- Upper rear body of a toy fire truck. It carries a turning turret and stores two ladders.
- Datum: floor, midway between axles; y rearward, z up.
- Deck: top z 65, 71.6 mm wide, y 0.8 to 79.2, with a tray x ±32, y 4.8 to 70. Threaded sockets at (±8, 29.5), top z 64.5; screw flanges stop at z 71.2.
- Turret: turns about (0, 58.5). Its skirt, 41.4 mm across, has its foot at z 70.2, with 24 grooves underneath, 0.6 mm deep, at radius 17.6 to 19.9 mm. Its screw's flange stops at z 79.1; its 2.4 mm floor runs at z 76.5.
- Toy screws: 8 × 3 mm thread, 14 long, shoulder 9.4 × 3.
- Ladders: 70 × 13 × 4 mm, pushed in from behind. Pips on their outer faces, 0.65 mm high, click in on both sides of the middle loop; their backs are relieved there, so that they spring under it.
- The turret should hold at about 0.04 N m. A 20 g figure hangs 118 mm from its axis.
- 100,000 a year.

The turret needs a bearing, a thread and a click. One boss gives the first two: its top at z 76.5 carries the turret, and the screw locks on its shoulder there, leaving the turret free.

For the click, two fingers are cut from the floor by slits. Each is 2.7 mm wide, about 12 mm long and thins to 0.9 mm at its tip, so that it bends evenly. A rib with 30° ramps stands 0.75 mm above the floor and drops 0.55 mm into the skirt's grooves. The holding torque is an estimate to be tested.

Each ladder lies in the corner between floor and side wall, under three loops with 0.2 mm of play. The mould's core reaches up through the floor below each loop, so there are no slides. Those blades run on narrow lands with little draft and need hard inserts.

ABS suits the sprung fingers. Ribs and three front tabs locate the body in the tray, and two screws in the hump's back hold it down.

The part in CadQuery (millimetres):

```python
"""Rear body."""

import math
import cadquery as cq

WALL = 1.6
DRAFT = 1.0
FINE = 0.6  # draft of ribs, bosses and bores
SHUT = 3.2  # draft of edges along which steel shuts on steel
ROOT = 0.8  # radius of inside corners
SIDES = (1, -1)  # left, right
THREAD_D, THREAD_PITCH, THREAD_DEPTH = 8, 3, 1.1
GROOVE_W, FLANK, GROOVE_AT = 1.2, 30, (40, 0.4)  # width at the root, angle; where it starts, by angle and height over the tip
SCREW_L = 14
FLANGE_D = 15.5
CLEAR_D = 9.9  # hole for the shoulder
BOSS_D, NUT_D, NUT_DEPTH = 12, 8.5, 14.6  # boss and bore round the thread
SEATED = 2.6
FLIGHT_TIP, FLIGHT_PLAY, FLIGHT_LEAD, WINDOW_D = 6.2, 0.25, 18, 8.7  # the play lies on the idle flank; each flight runs out over its lead angle
FULL_TURN = (-30, 310)
DRAG_AT, DRAG_LAND, DRAG_RAMP, DRAG_BITE = 32, 28, 11, 0.01  # angles from the flight's end, of its top and of each ramp; how far it presses in
WELL_D = 16.8
CLICK_RAMP = 30
CLICK_DEPTH = 0.55
SLIT = 0.7
DECK_TOP = 65
DECK_TRAY = [(32, 4.8, 1), (32, 70, 1)]
SOCKET_PITCH, SOCKET_D, SOCKET_Y, SOCKET_Z = 16, 11.6, 13.5, 64.5
BODY_SCREWS = [(s * SOCKET_PITCH / 2, SOCKET_Y + SOCKET_PITCH) for s in SIDES]
BODY_Z, BODY_FLOOR, BODY_SEAT = DECK_TOP + 0.1, 70, 71.2
BODY_PLAN = [(36.4, 1.5, 5), (36.4, 76, 4), (14, 76, 12), (0, 81.5, 22)]
SIDE_WALL_X, SIDE_WALL_T, SIDE_WALL_Z, SIDE_WALL_Y = 29.2, 2.3, 87.5, (4, 73.5)
HUMP_REAR, HUMP_Z, EAVES_Z, HUMP_WALL = 30, 94, 86, 1.8
CREST_X, CREST_Y = 18, (10, 29.2)
CREST_RIBS, CREST_RIB_W, CREST_RIB_H = (12, 18.6, 25.2), 2.6, 1.5
RECESS_PLAN, RECESS_FLOOR = [(18.9, 11.2, 0.6), (30, 4.8), (30, 26.4), (18.9, 26.4, 0.6)], [(18, 88.6), (31, 86)]
RECESS_LUG, RECESS_LUG_Y = [(19.9, 86), (20.2, 91.6, 0.5), (21.4, 91.6, 1), (24.5, 89.5, 1), (24.8, 86)], (14.8, 18.6)
LOOPS, LOOP_W, LOOP_T = (11, 38, 65), 4.6, 1.9
LADDER_H = 13
LADDER_T = 4
LADDER_X, LADDER_Z = SIDE_WALL_X + 0.05, BODY_FLOOR + 0.05
LOOP_X, LOOP_Z = LADDER_X + LADDER_T + 0.15, LADDER_Z + LADDER_H + 0.15
TURRET_Y, TURRET_Z, TURRET_SEAT = 58.5, BODY_FLOOR + 0.2, 76.5
FINGER_R = (7, 19.6)
FINGER_W = 2.7
FINGER_NECK, FINGER_T = 2, (1.3, 0.9)  # a finger thins over its neck, and on from there to its tip, so that it bends evenly


def mirrored(half):
    """The corners of an outline that is symmetric about u = 0, from those of one half."""
    return [*half, *((-c[0], *c[1:]) for c in reversed(half) if c[0])]


def outline(corners, inset=0.0):
    """A wire through corners (u, v) or (u, v, radius), moved inward by inset."""
    area = sum(a[0] * b[1] - b[0] * a[1] for a, b in zip(corners, [*corners[1:], corners[0]]))
    corners = list(corners if area > 0 else reversed(corners))
    spots, runs = [cq.Vector(c[0], c[1], 0) for c in corners], []
    for k, corner in enumerate(corners):
        come = (spots[k] - spots[k - 1]).normalized()
        go = (spots[(k + 1) % len(spots)] - spots[k]).normalized()
        turn = math.atan2(come.cross(go).z, come.dot(go))
        inward = cq.Vector(-(come + go).y, (come + go).x, 0).normalized()
        at, hand = spots[k] + inward * (inset / math.cos(turn / 2)), math.copysign(1, turn)
        radius = max(corner[2] - hand * inset, 0.5) if len(corner) > 2 and corner[2] else 0
        reach = radius * abs(math.tan(turn / 2))
        if radius:
            middle = at + inward * (hand * radius * (1 / math.cos(turn / 2) - 1))
            runs.append([at - come * reach, middle, at + go * reach])
        else:
            runs.append([at])
    edges = []
    for run, following in zip(runs, [*runs[1:], runs[0]]):
        if len(run) > 1:
            edges.append(cq.Edge.makeThreePointArc(*run))
        edges.append(cq.Edge.makeLine(run[-1], following[0]))
    return cq.Wire.assembleEdges(edges)


def rect(u0, u1, v0, v1, r=0):
    return outline([(u0, v0, r), (u1, v0, r), (u1, v1, r), (u0, v1, r)])


def disc(d, at=(0, 0)):
    return cq.Wire.makeCircle(d / 2, cq.Vector(at[0], at[1], 0), cq.Vector(0, 0, 1))


def polar(radius, angle):
    return radius * math.cos(math.radians(angle)), radius * math.sin(math.radians(angle))


def slope(length, draft):
    return length * math.tan(math.radians(draft))


def prism(axis, start, end, *wires, draft=0.0):
    """Outlines drawn along an axis ("x": u, v are y, z; "y": x, z; "z": x, y), narrowing by the draft on their way."""
    way = cq.Vector(0, 0, abs(end - start))
    solids = cq.Compound.makeCompound([cq.Solid.extrudeLinear(wire, [], way, draft) for wire in wires])
    if (end > start) == (axis == "y"):
        solids = solids.mirror("XY")
    name, origin = {"x": ("YZ", (start, 0, 0)), "y": ("XZ", (0, start, 0)), "z": ("XY", (0, 0, start))}[axis]
    return cq.Workplane(obj=solids.moved(cq.Plane.named(name, origin).location))


def rooted(part, level, radius=ROOT):
    """Ribs, walls or bosses that stand on a level face, with their roots rounded. They start inside that face."""
    way = 1 if part.val().Center().z > level else -1
    ground = rect(-60, 60, -20, 100)
    whole = part.union(prism("z", level - way * 0.06, level - way, ground))
    feet = [e for f in whole.faces().vals() for w in f.innerWires() for e in w.Edges() if abs(e.Center().z - level) < 0.1]
    return whole.newObject(feet).fillet(radius).cut(prism("z", level - way * 0.03, level - way * 2, ground))


def boss(start, end, d, *places):
    """Round bosses of diameter d at their tips."""
    return prism("z", start, end, *(disc(d + 2 * slope(abs(end - start), FINE), at) for at in places), draft=FINE)


def under(line):
    return [*line, (line[-1][0], -20), (line[0][0], -20)]


def half_groove(r):
    """Half the width of the screw's groove at a radius."""
    return GROOVE_W / 2 + (r - THREAD_D / 2 + THREAD_DEPTH) * math.tan(math.radians(FLANK))


def groove_z(angle):
    return GROOVE_AT[1] - SCREW_L + THREAD_PITCH * (1 + (angle - GROOVE_AT[0]) / 360)


def flight(start, end):
    """A length of inside thread."""
    inner, outer = FLIGHT_TIP / 2 - 0.1, WINDOW_D / 2 + 0.3
    helix = cq.Wire.makeHelix(THREAD_PITCH, THREAD_PITCH * (end - start + 10) / 360, THREAD_D / 2)
    run = (
        cq.Workplane("XZ")
        .polyline([
            (inner, -half_groove(inner)),
            (outer, -half_groove(outer)),
            (outer, half_groove(outer) - FLIGHT_PLAY),
            (inner, half_groove(inner) - FLIGHT_PLAY),
        ])
        .close()
        .sweep(cq.Workplane(obj=helix), isFrenet=True, transition="transformed")
        .rotate((0, 0, 0), (0, 0, 1), start - 5)
        .translate((0, 0, groove_z(start - 5)))
    )
    # A piece of a ring; its inner edge ends sooner by the lead
    tip, back, last = FLIGHT_TIP / 2, (WINDOW_D + 0.3) / 2, end - FLIGHT_LEAD
    ring = (
        cq.Workplane("XY")
        .moveTo(*polar(back, start))
        .threePointArc(polar(back, (start + end) / 2), polar(back, end))
        .lineTo(*polar(tip, last))
        .threePointArc(polar(tip, (start + last) / 2), polar(tip, start))
        .close()
        .extrude(-SCREW_L)
    )
    return run.intersect(ring)


def drag(angle):
    """The friction pad on a flight's idle flank, ramped both ways."""
    inner, outer, sunk = FLIGHT_TIP / 2 + 0.08, NUT_D / 2 + 0.15, -FLIGHT_PLAY - 0.05

    def section(a, rise):
        corners = [(inner, 0), (outer, 0), (outer, half_groove(outer) + rise), (inner, half_groove(inner) + rise)]
        return cq.Wire.makePolygon([cq.Vector(*polar(r, a), groove_z(a) + v) for r, v in corners], close=True)

    first, last = angle - DRAG_LAND / 2, angle + DRAG_LAND / 2
    land = [section(first + DRAG_LAND * k / 4, DRAG_BITE) for k in range(5)]
    return cq.Workplane(obj=cq.Solid.makeLoft([section(first - DRAG_RAMP, sunk), *land, section(last + DRAG_RAMP, sunk)], True))


def nut_bore(mouth, end):
    bore = prism("z", -mouth, -end, disc(NUT_D), draft=FINE)
    return bore.union(prism("z", -mouth, -mouth - 0.4, disc(NUT_D + 0.7), draft=45))


def window(start, end, out):
    """The other half of the mould reaches the back of the flight through this, and meets the first in steps along its crest."""
    count = math.ceil((end - start + 20) / 120)
    above = cq.Workplane()
    for k in range(count):
        angles = [start - 10 + (k + f) * (end - start + 20) / count for f in (0, 0.5, 1)]
        level = groove_z(angles[1]) - FLIGHT_PLAY / 2
        above.add(prism("z", level, 0, outline([(0, 0), *(polar(BOSS_D, a) for a in angles)])))
    top = groove_z(end)
    return prism("z", -out, top, disc(WINDOW_D + 2 * slope(out + top, FINE)), draft=FINE).cut(above)


PIVOT_SEAT = (0, TURRET_Y, TURRET_SEAT + SEATED)


def niche(grow):
    """In the hump's back, for the two screws."""
    half, y = BODY_SCREWS[0][0] + WELL_D / 2 + 0.3 + grow, BODY_SCREWS[0][1] - WELL_D / 2 - 0.3 - grow
    return prism("z", 100, 60, rect(-half, half, y, 60, 8 + grow), draft=FINE)


def hump_form():
    half, rise = SIDE_WALL_X - 0.3, HUMP_Z - EAVES_Z
    levels = [
        (BODY_FLOOR - 1, rect(-half, half, SIDE_WALL_Y[0] - 0.5, HUMP_REAR, 2.5)),
        (EAVES_Z, rect(0.35 - half, half - 0.35, SIDE_WALL_Y[0] - 0.15, HUMP_REAR - 0.35, 2.15)),
        (HUMP_Z, rect(-CREST_X, CREST_X, *CREST_Y, 1)),
    ]
    hump = cq.Workplane(obj=cq.Solid.makeLoft([wire.moved(cq.Location((0, 0, z))) for z, wire in levels], True))

    rib = mirrored([(CREST_RIB_W / 2 + 0.1, HUMP_Z - 0.3), (CREST_RIB_W / 2 - 0.35, HUMP_Z + CREST_RIB_H, 0.4)])
    ends = mirrored([(CREST_X - 0.1, HUMP_Z - 0.3), (CREST_X - 0.1, HUMP_Z), (CREST_X - 0.1 - 2 * (half - CREST_X) / rise, HUMP_Z + 2)])
    ribs = prism("x", -20, 20, *(outline([(y + u, *rest) for u, *rest in rib]) for y in CREST_RIBS))
    ribs = ribs.intersect(prism("y", 0, 40, outline(ends)))

    recess = prism("z", HUMP_Z, EAVES_Z - 1, outline(RECESS_PLAN), draft=2).cut(prism("y", 0, 40, outline(under(RECESS_FLOOR))))
    lug = prism("y", 0, 40, outline(RECESS_LUG)).intersect(
        prism("z", EAVES_Z + 0.5, HUMP_Z, rect(CREST_X + 0.3, 30, *RECESS_LUG_Y), draft=3)
    )
    return (
        hump.union(ribs)
        .cut(niche(0))
        .cut(recess.mirror("YZ", union=True))
        .union(lug.mirror("YZ", union=True))
    )


def hump_room():
    """The hollow under the hump: wide below the recesses, and narrower between them"""
    wide, narrow = SIDE_WALL_X - 0.3 - HUMP_WALL, RECESS_PLAN[0][0] - HUMP_WALL
    front, rear, low = SIDE_WALL_Y[0] - 0.5, HUMP_REAR - HUMP_WALL, BODY_FLOOR - 3
    profile = [(front, 60), (front + 0.4, EAVES_Z), (CREST_Y[0], HUMP_Z), (CREST_Y[1] + 0.3, HUMP_Z), (HUMP_REAR + 0.1, 60)]
    side = prism("x", -30, 30, outline(profile, HUMP_WALL))
    upper = side.intersect(prism("z", low, HUMP_Z, rect(-narrow, narrow, 0, rear + 2), draft=FINE))
    lower = side.intersect(prism("z", low, EAVES_Z - 1, rect(-wide, wide, 0, rear + 2), draft=FINE))
    return (
        upper.edges("not(<Z)").fillet(ROOT)
        .union(lower.edges("not(<Z)").fillet(ROOT))
        .cut(niche(HUMP_WALL))
    )


def loop_windows():
    """Under each loop; their front and rear faces lean, because the core shuts on the cavity there."""
    top = LOOP_W / 2 - 0.1
    blade = prism("x", 0, 40, outline(mirrored([(top + slope(LOOP_Z - BODY_Z, SHUT), BODY_Z), (top, LOOP_Z)])))
    blade = blade.intersect(prism("z", BODY_Z, LOOP_Z, rect(SIDE_WALL_X - 0.4, LOOP_X + 0.2, -LOOP_W, LOOP_W), draft=FINE))
    blades = cq.Workplane()
    for y in LOOPS:
        blades.add(blade.translate((0, y, 0)))
    return blades.mirror("YZ", union=True)


plan, turret, ceiling = mirrored(BODY_PLAN), (0, TURRET_Y), BODY_FLOOR - WALL
studs = [(i * SOCKET_PITCH / 2, TURRET_Y + j * SOCKET_PITCH / 2) for i in SIDES for j in SIDES]

body = prism("z", BODY_Z, BODY_FLOOR - 1.6, outline(plan), draft=2)
body = body.union(prism("z", BODY_FLOOR - 1.6, BODY_FLOOR, outline(plan, 0.7), draft=8))

# Side walls, with loops for the ladders that are cored through the floor
wall = prism("z", BODY_FLOOR - 0.5, SIDE_WALL_Z + 1, rect(SIDE_WALL_X - SIDE_WALL_T, SIDE_WALL_X, *SIDE_WALL_Y), draft=FINE)
wall = wall.intersect(
    prism("x", 0, 50, outline([(0, 60), (SIDE_WALL_Y[1] + 0.5, 60), (SIDE_WALL_Y[1] - 0.6, SIDE_WALL_Z, 5), (0, SIDE_WALL_Z)]))
)
arch = prism("y", 0, 80, outline([(0, 60), (LOOP_X + LOOP_T + 0.6, 60), (LOOP_X + LOOP_T - 0.1, LOOP_Z + 2.2, 2.5), (0, LOOP_Z + 2.2)]))
loops = prism(
    "z", BODY_FLOOR - 0.5, SIDE_WALL_Z,
    *(rect(SIDE_WALL_X - 1, LOOP_X + LOOP_T + 0.2, y - LOOP_W / 2, y + LOOP_W / 2) for y in LOOPS),
    draft=FINE,
).intersect(arch)
square = prism("z", BODY_FLOOR, BODY_FLOOR + 2, rect(SIDE_WALL_X - 0.005, 40, 0, 80)).mirror("YZ", union=True)  # the ladders lie in these corners
hump = rooted(hump_form(), BODY_FLOOR, 0.7).cut(square)
walls = rooted(wall, BODY_FLOOR, 0.7).cut(square).mirror("YZ", union=True)
body = body.union(cq.Workplane().add(hump).add(walls).add(loops.mirror("YZ", union=True)))
body = body.cut(loop_windows())
body = body.cut(prism("z", BODY_Z, ceiling, outline(plan, 2.2), draft=2).faces(">Z").edges().fillet(ROOT))
body = body.cut(hump_room())

# Screw bosses, and the studs that the turret's skirt turns round
body = body.union(rooted(boss(BODY_FLOOR - 1, SOCKET_Z, BOSS_D + 0.8, *BODY_SCREWS), ceiling))
body = body.union(prism("z", BODY_FLOOR - 0.5, BODY_SEAT, *(disc(FLANGE_D - 0.3, at) for at in BODY_SCREWS)))
body = body.cut(prism("z", BODY_SEAT, SOCKET_Z, *(disc(CLEAR_D + 0.1, at) for at in BODY_SCREWS), draft=FINE))
body = body.union(
    rooted(prism("z", BODY_FLOOR - 0.5, TURRET_SEAT - 0.4, *(disc(SOCKET_D + 0.2, at) for at in studs), draft=DRAFT), BODY_FLOOR, 0.6)
)
body = body.union(boss(BODY_FLOOR - 0.5, TURRET_SEAT, BOSS_D, turret))
body = body.union(rooted(boss(BODY_FLOOR - 1, BODY_Z, BOSS_D, turret), ceiling))
body = body.cut(
    prism("z", TURRET_SEAT, BODY_FLOOR, *(disc(THREAD_D + 0.8, at) for at in studs), draft=DRAFT).faces("<Z").edges().fillet(ROOT)
)

# Ribs that locate it in the deck's tray
tray = DECK_TRAY[0][0] - 0.15
ribs = prism(
    "z", BODY_FLOOR - 1, DECK_TOP - 3,
    *(rect(tray - 1.4, tray, a + LOOP_W, b - LOOP_W) for a, b in zip(LOOPS, LOOPS[1:])),
    draft=FINE,
)
body = body.union(rooted(ribs, ceiling).mirror("YZ", union=True))
tabs = prism(
    "z", HUMP_Z - 2, DECK_TOP - 3,
    *(rect(x - 0.8, x + 0.8, DECK_TRAY[0][1] - 0.1, 9) for x in (-SOCKET_PITCH, 0, SOCKET_PITCH)),
    draft=FINE,
)
tab_side = [
    (0, DECK_TOP - 3), (20, DECK_TOP - 3), (20, HUMP_Z - 1),
    (CREST_Y[0] + 0.5, HUMP_Z - 1), (SIDE_WALL_Y[0], EAVES_Z - 1), (0, EAVES_Z - 1),
]
body = body.union(tabs.intersect(prism("x", -30, 30, outline(tab_side))))

# Fingers that click under the turret's skirt
root, tip, half = FINGER_R[0] + SLIT / 2, FINGER_R[1], FINGER_W / 2
foot = 0.4
click_run = (CLICK_DEPTH + foot) / math.tan(math.radians(CLICK_RAMP))  # how far the ramp runs to rise by the depth
click = prism("x", tip - 1.6, tip, outline(mirrored([(0.08 + click_run, -foot), (0.08, CLICK_DEPTH)])))
body = body.union(click.translate((0, TURRET_Y, TURRET_Z)).mirror("YZ", union=True))
slit = (
    cq.Workplane("XY", origin=(0, TURRET_Y, BODY_FLOOR - 3))
    .moveTo(root, half)
    .lineTo(tip, half)
    .lineTo(tip, -half)
    .lineTo(root, -half)
    .threePointArc((root - SLIT / 2, -half - SLIT / 2), (root, -half - SLIT))
    .lineTo(tip + SLIT, -half - SLIT)
    .lineTo(tip + SLIT, half + SLIT)
    .lineTo(root, half + SLIT)
    .threePointArc((root - SLIT / 2, half + SLIT / 2), (root, half))
    .close()
    .extrude(4)
)
body = body.cut(slit.mirror("YZ", union=True))
taper = [(root, ceiling), (root + FINGER_NECK, BODY_FLOOR - FINGER_T[0]), (tip, BODY_FLOOR - FINGER_T[1]), (tip, ceiling)]
body = body.cut(prism("y", TURRET_Y - half, TURRET_Y + half, outline(taper)).mirror("YZ", union=True))

# Inside thread for the turret's pivot
hollows = cq.Workplane().add(nut_bore(SEATED, NUT_DEPTH)).add(window(*FULL_TURN, NUT_DEPTH))
body = body.cut(hollows.translate(PIVOT_SEAT))
body = body.union(flight(*FULL_TURN).translate(PIVOT_SEAT))
body = body.union(drag(FULL_TURN[0] + DRAG_AT).translate(PIVOT_SEAT))

result = body
```
